Behind a laser instrument, the opening between a steel deck and a 25 mm square rail needs a fixed guard that cannot be removed until the panel above it is off; the room is clean, and surfaces are wiped with alcohol. Taking the deck's top and the cabinet's centre as datum, the outer face spans from 550 mm on one side to 520 mm on the other, the panel below ends at 2 mm and the one above starts at 315 mm, while the rail's top is at 308 mm and its rear side 30 mm inside the outer face. Two 5 mm pins, 14 mm high with 3 mm collars, stand on the deck 275 mm either side of centre and 42.5 mm inside the face, the rail has M5 threads in its top directly above them, and the frame may stray 3 mm sideways; 40 a year.

A shallow pan of 1.2 mm stainless 304, laser cut, folded and polished, is stiffened by its own flanges and stands alcohol. Its face is 1070 × 303.2 mm.

From the upper flange, two 36 mm wide tabs run on over the rail, rest there and take the M5 screws from above, behind the next panel. Matching tabs on the lower flange drop over the pins. That flange hangs 6 mm above the deck and 3 mm above the collars, so the rail alone carries the weight.

All four tabs have 12 × 6 mm slots. Around a 5 mm pin these allow 3.5 mm each way, enough for the frame's 3 mm. The flanges are 27 mm deep and stop 3 mm short of the rail's rear side. A 4 mm gap remains to the panel below.

The model, in OpenSCAD:

```openscad
// Rear middle panel. A fixed guard: it drops over two pins on the deck, and its screws lie under the rear upper panel.
// The origin is the middle of the face's lower edge, 6 mm above the deck and 15 mm from the cabinet's centre; y runs into the cabinet.

$fn = 96;
eps = 0.01;

HALF_WIDTH = 550;
HALF_DEPTH = 450;
FRAME_RIGHT = 530;
FRAME_Y = 420;
RING_TOP = 1058;
PANEL_T = 1.2;
PANEL_RADIUS = 2;
TAB_SLOT = [12, 6];
POST = 25;
POST_Y = FRAME_Y - POST / 2;
REAR_PANEL_XS = [-HALF_WIDTH, FRAME_RIGHT - 10];
TAB_W = 36;
TAB_RADIUS = 4;
// Heights count from the floor, with the deck's top at 750: here the panel below ends, and this one begins.
REAR_SPLIT_ZS = [752, 756];
MIDDLE_TAB_XS = [-275, 275];
MIDDLE_PAN_DEPTH = 27;

FRONT_REACH = HALF_DEPTH - POST_Y;
MIDDLE_PANEL_H = RING_TOP + PANEL_T - REAR_SPLIT_ZS[1];
REAR_SPAN = [-REAR_PANEL_XS[1], -REAR_PANEL_XS[0]];

function middle(span) = (span[0] + span[1]) / 2;
function extent(span) = span[1] - span[0];

// A rectangle standing on y = 0, its two lower corners rounded.
module tray(width, depth, radius) {
    hull() {
        for (side = [-1, 1])
            translate([side * (width / 2 - radius), radius])
                circle(radius);
        translate([-width / 2, radius])
            square([width, depth - radius]);
    }
}

// Sheet of thickness t folded into a U that opens toward +y; radius is the inner one.
module bent(width, depth, t, radius) {
    difference() {
        tray(width, depth, radius + t);
        translate([0, t])
            tray(width - 2 * t, depth, radius);
    }
}

// A panel with four flanges toward +y; its face lies in y = 0, centred in x and standing on z = 0.
module pan(width, height, depth, t, radius) {
    corner = radius + t;
    translate([0, 0, corner])
        linear_extrude(height - 2 * corner)
            bent(width, depth, t, radius);
    translate([0, 0, height / 2])
        rotate([0, 90, 0])
            linear_extrude(width - 2 * corner, center = true)
                bent(height, depth, t, radius);
}

// Round-ended slot along x.
module slot(length, width) {
    hull()
        for (side = [-1, 1])
            translate([side * (length - width) / 2, 0])
                circle(d = width);
}

module tab(depth, reach) {
    difference() {
        hull() {
            translate([-TAB_W / 2, depth - eps])
                square([TAB_W, eps]);
            for (side = [-1, 1])
                translate([side * (TAB_W / 2 - TAB_RADIUS), reach + 10 - TAB_RADIUS])
                    circle(TAB_RADIUS);
        }
        translate([0, reach])
            slot(TAB_SLOT[0], TAB_SLOT[1]);
    }
}

// A pan whose top and bottom flanges run on as tabs, over the rail and over the deck; each tab is slotted along x.
module tabbed_pan(span, height, depth, tabs, reach, t = PANEL_T, radius = PANEL_RADIUS) {
    union() {
        pan(extent(span), height, depth, t, radius);
        for (x = tabs, z = [0, height - t])
            translate([x - middle(span), 0, z])
                linear_extrude(t)
                    tab(depth, reach);
    }
}

tabbed_pan(REAR_SPAN, MIDDLE_PANEL_H, MIDDLE_PAN_DEPTH, MIDDLE_TAB_XS, FRONT_REACH);
```
